Pallets of up to 15 kg arrive at 0.23 m/s and must be stopped by a crossbar that an air cylinder raises between two conveyor tracks, 306 mm apart. The bar is screwed down on the cylinder's plate, 91 × 38 mm, by two M4 screws 22 mm either side of its centre; the plate lies 24 mm under the pallets when down and rises 25 mm. Two urethane buffers, 10 mm across with M4 studs 8 mm long, face the pallet 60 mm either side of the centre and give about 3 mm, and the pallet's edge is at least 15 mm thick; 40 bars a year.

Lowered, the bar has 24 mm of room under the pallets. At 14 mm high it passes 10 mm below them, and when raised it stands from 1 to 15 mm above their underside. The buffers sit at half height, so they meet a 15 mm edge squarely.

The blow is ½ × 15 × 0.23² = 0.4 J. Over 3 mm of buffer that peaks near 260 N, or 130 N each. From buffer to screw the lever is 38 mm, giving 5 N m. The bar is 16 mm deep, and at its counterbored screw holes that makes about 9 MPa, which acetal stands easily.

It is sawn from flat bar to 200 mm. The M4 heads are sunk 4.4 mm so that nothing projects, and the buffers' threads are tapped right through.

The part in build123d (millimetres):

```python
"""Gate bar."""

import itertools
from build123d import *

CLEAR = {3: 3.4, 4: 4.5, 5: 5.5, 6: 6.6, 8: 9, 10: 11}
SINK_D = {3: 6.5, 4: 8, 5: 9.5, 6: 11, 8: 14}
SINK = {3: 3.4, 4: 4.4, 5: 5.4, 6: 6.5, 8: 8.5}
GATE_BAR = (200, 16, 14)
GATE_SCREW_X = 22
GATE_BUFFER_X = 60
BACK = (0, 1, 0)
DOWN = (0, 0, -1)
BASE = (Align.CENTER, Align.CENTER, Align.MIN)


def span(size, middle=0):
    return middle - size / 2, middle + size / 2


def both(offset):
    return -offset, offset


def grid(*axes):
    """Every point with one of the given x, y and z."""
    return list(itertools.product(*(a if isinstance(a, (tuple, list)) else [a] for a in axes)))


def toward(point, way):
    """A place at the point whose z runs the given way."""
    return Plane(origin=point, z_dir=way).location


def block(x, y, z, mode=Mode.ADD):
    """A box between two limits on each axis."""
    with Locations(tuple(sum(limits) / 2 for limits in (x, y, z))):
        Box(*(abs(b - a) for a, b in (x, y, z)), mode=mode)


def boss(points, way, d, length, mode=Mode.ADD):
    with Locations(*[toward(p, way) for p in points]):
        Cylinder(d / 2, length, align=BASE, mode=mode)


def holes(points, way, d, depth):
    """Holes from the points, the given way. One of a thread's major diameter is tapped."""
    boss(points, way, d, depth, Mode.SUBTRACT)


def sunk_holes(points, way, thread, depth, sink=None):
    """Counterbored clearance holes for cap screws."""
    holes(points, way, CLEAR[thread], depth)
    holes(points, way, SINK_D[thread], sink or SINK[thread])


length, width, height = GATE_BAR
with BuildPart() as bar:
    block(span(length), span(width), (0, height))
    sunk_holes(grid(both(GATE_SCREW_X), 0, height), DOWN, 4, height)
    holes(grid(both(GATE_BUFFER_X), -width / 2, height / 2), BACK, 4, width)

result = bar.part
```
